A motorised lid swings through 80 degrees on two parallel arms, and this pin lets a linear actuator push on both. The arms are 10 mm thick with 8 mm reamed bores, their outer faces 37 mm to each side of the middle, and they pass through slots with only 1.5 mm of room beside them, and swing between two hinge blocks with 1.3 mm, which the pin's ends pass too; the actuator's eye, 8 mm thick with an 8 mm plain bush, sits 22.5 mm to one side of the middle and pushes with up to 350 N. The pin must stay put without tools holding it, indoors and dry, in 1,000 lids a year.

With 1.3 mm beside the arms there is no room for a head or an outside clip. The pin is therefore 74 mm long, flush with both outer faces, and its two clips sit between the arms. One stands beside the eye and keeps it against the near arm; the other stands inside the far arm. Each has 0.3 mm of play.

The pin is 7.96 mm stainless bar, a running fit in bores and bush. The grooves, 6 mm at the root and 0.75 mm wide, are turned, and the ends have 1.2 mm chamfers that lead the pin through eye and arms.

The eye sits close to one arm, so the far arm takes only 350 × 9.5 / 64 = 52 N. At the groove beside the eye that bends the pin by 52 × 50 = 2,600 N mm, or 123 MPa on the 6 mm root. Type 303 carries that, and it needs no coating that would wear in the bush.

CAD program (CadQuery, mm):

```python
"""Lever pin. Flush with the two hinge arms; its clips lie between them, one beside the actuator's eye.
z = 0 is the outer face of the arm next to the eye, 37 mm from the middle; the pin runs along +z to the far arm."""

import cadquery as cq

GOOSE_X = 32
GOOSE_T = 10
LEVER_PIN_D = 8
LEVER_PIN_GROOVE = (6, 0.75)
LID_PIN_PLAY = 0.3
LID_PIN_LEAD = 1.2
ACTUATOR_AT = (22.5, 138)
ACTUATOR_EYE = (16, 8)
RUNNING_FIT = 0.04
LEVER_W = 2 * GOOSE_X + GOOSE_T
LEVER_GROOVES = (LEVER_W / 2 - ACTUATOR_AT[0] + ACTUATOR_EYE[1] / 2 + LID_PIN_PLAY, LEVER_W - GOOSE_T - LID_PIN_PLAY - LEVER_PIN_GROOVE[1])
LEVER_PIN = (LEVER_PIN_D - RUNNING_FIT, LEVER_W, LEVER_PIN_GROOVE, LEVER_GROOVES)


def grooved_pin(d, length, groove, places):
    root, wide = groove
    pin = cq.Workplane("XY").circle(d / 2).extrude(length).edges("%CIRCLE").chamfer(LID_PIN_LEAD)
    for z in places:
        pin = pin.cut(cq.Workplane("XY", origin=(0, 0, z)).circle(d).circle(root / 2).extrude(wide))
    return pin


result = grooved_pin(*LEVER_PIN)
```
